Each front wheel of a tricycle steers on a knuckle, which turns on a kingpin and carries the wheel's stub axle. Four a year, one shape for both sides.

Datum: where the kingpin's axis crosses the axle's.

- Kingpin: 12 mm, top leaning 8° inward. The fork's lugs face the knuckle at 42.1 mm above and 52.1 mm below, along the pin. The fork's waist is 21 mm inward and meets the lugs in 6.5 mm fillets. At full lock the inner wheel's knuckle turns 35°.
- Bushes at both ends: 16 mm outside, 12 mm deep, with flanges 22 mm across and 2 mm thick.
- Stub axle: 20 mm, level, pressed in, cross-drilled to let the kingpin pass.
- A steel plate for the brake bears on a face 20 mm outward. Its bent tab is the steering arm, whose ball joint lies 118 mm behind the kingpin. It has four M5 screws at ±10 mm fore-aft and ±17 mm in height, and two 6 mm pins at ±21 mm in height.
- Loads: 1 kN up at the wheel, 68 mm outward; 70 N m of braking; 0.6 kN sideways on the steering arm, from the steering motor at full lock.
- Road spray.

One block of 6061-T6, milled, holds both axes in fixed relation. Their bores, 16 and 20 mm, are reamed in one jig, since the 82° between them sets the wheel upright.

The block is 90 mm tall along the kingpin, which leaves the two 2 mm flanges and 0.1 mm of play at each lug. With the bushes' centres 78 mm apart, 1 kN at 68 mm puts 0.87 kN on each, and 70 N m of braking another 0.9 kN fore and aft. Together that is 1.25 kN: 9 MPa over 12 × 12 mm, easy for bronze.

It is 30 mm thick fore and aft. Beside the kingpin it reaches 12 mm at the ends, just enough to back the 22 mm flanges and to clear the fork's waist by 9 mm with the wheels straight and by about 2.5 mm at full lock. The tightest place is then at the waist's fillets, which the block's end corners pass by about 1 mm.

Braking torque goes into the two pins, not the screws: 70 N m over 42 mm is 1.7 kN each, about 46 MPa on 6 mm of depth. The M5 screws hold the plate against the steering arm: 0.6 kN there pries about the face's front edge, 133 mm away, and pulls 1.5 kN on each rear screw. Tightened to 5 N m with thread locker, in threads 11 mm deep, each clamps with about 5 kN, so the plate stays seated. Powder coating keeps off spray.

The part in CadQuery (millimetres):

```python
"""Knuckle."""

from math import cos, radians, sin
import cadquery as cq

KINGPIN_TILT = 8
KNUCKLE_TOP = 40
KNUCKLE_LOW = -50
KNUCKLE_T = 30
KNUCKLE_FACE = 20
KNUCKLE_PINS = [(0, -21), (0, 21)]  # take the brake's torque
KNUCKLE_SCREWS = [(y, z) for y in (-10, 10) for z in (-17, 17)]
CROSS_PIN = 6
CORE = {3: 2.5, 4: 3.3, 5: 4.2, 6: 5, 8: 6.8, 10: 8.5, 12: 10.2, 14: 12}
PITCH = {3: 0.5, 4: 0.7, 5: 0.8, 6: 1, 8: 1.25, 10: 1.5, 12: 1.75, 14: 2}


def swung(point, angle):
    """A point (outward, upward) turned from the top toward the outside."""
    c, s = cos(radians(angle)), sin(radians(angle))
    return point[0] * c + point[1] * s, point[1] * c - point[0] * s


def on_kingpin(along, out=0.0):
    """(outward, upward) of a point given along the kingpin and square to it."""
    return swung((out, along), -KINGPIN_TILT)


def blind_threads(body, d, spots, deep):
    """Tapped holes, with their cores drilled three pitches deeper."""
    return (
        body.pushPoints(spots).circle(d / 2).cutBlind(-deep)
        .pushPoints(spots).circle(CORE[d] / 2).cutBlind(-(deep + 3 * PITCH[d]))
    )


def make_knuckle():
    """x outward from the kingpin, y up from the hub."""
    corners = [
        on_kingpin(KNUCKLE_TOP, -12),
        on_kingpin(KNUCKLE_TOP, 12),
        (KNUCKLE_FACE, 28),
        (KNUCKLE_FACE, -40),
        on_kingpin(KNUCKLE_LOW, 12),
        on_kingpin(KNUCKLE_LOW, -12),
    ]
    body = (
        cq.Workplane("XY", origin=(0, 0, -KNUCKLE_T / 2))
        .polyline(corners).close()
        .extrude(KNUCKLE_T)
        .edges("|Z").edges(">X").fillet(4)
        .edges("|Z").edges("<X or <Y").fillet(1)
    )

    kingpin = cq.Plane(
        origin=(*on_kingpin(KNUCKLE_LOW), 0),
        xDir=(0, 0, 1),
        normal=(*on_kingpin(1), 0),
    )
    body = body.cut(cq.Workplane(kingpin).circle(16 / 2).extrude(KNUCKLE_TOP - KNUCKLE_LOW))

    # sketch (y, z) on the outer face, cut back along x
    face = cq.Workplane("YZ", origin=(KNUCKLE_FACE, 0, 0))
    body = body.copyWorkplane(face).circle(20 / 2).cutBlind(-(KNUCKLE_FACE + 20))
    body = blind_threads(body, 5, [(y, z) for z, y in KNUCKLE_SCREWS], 11)
    return (
        body.pushPoints([(y, z) for z, y in KNUCKLE_PINS])
        .circle(CROSS_PIN / 2)
        .cutBlind(-6.5)
    )


result = make_knuckle()
```
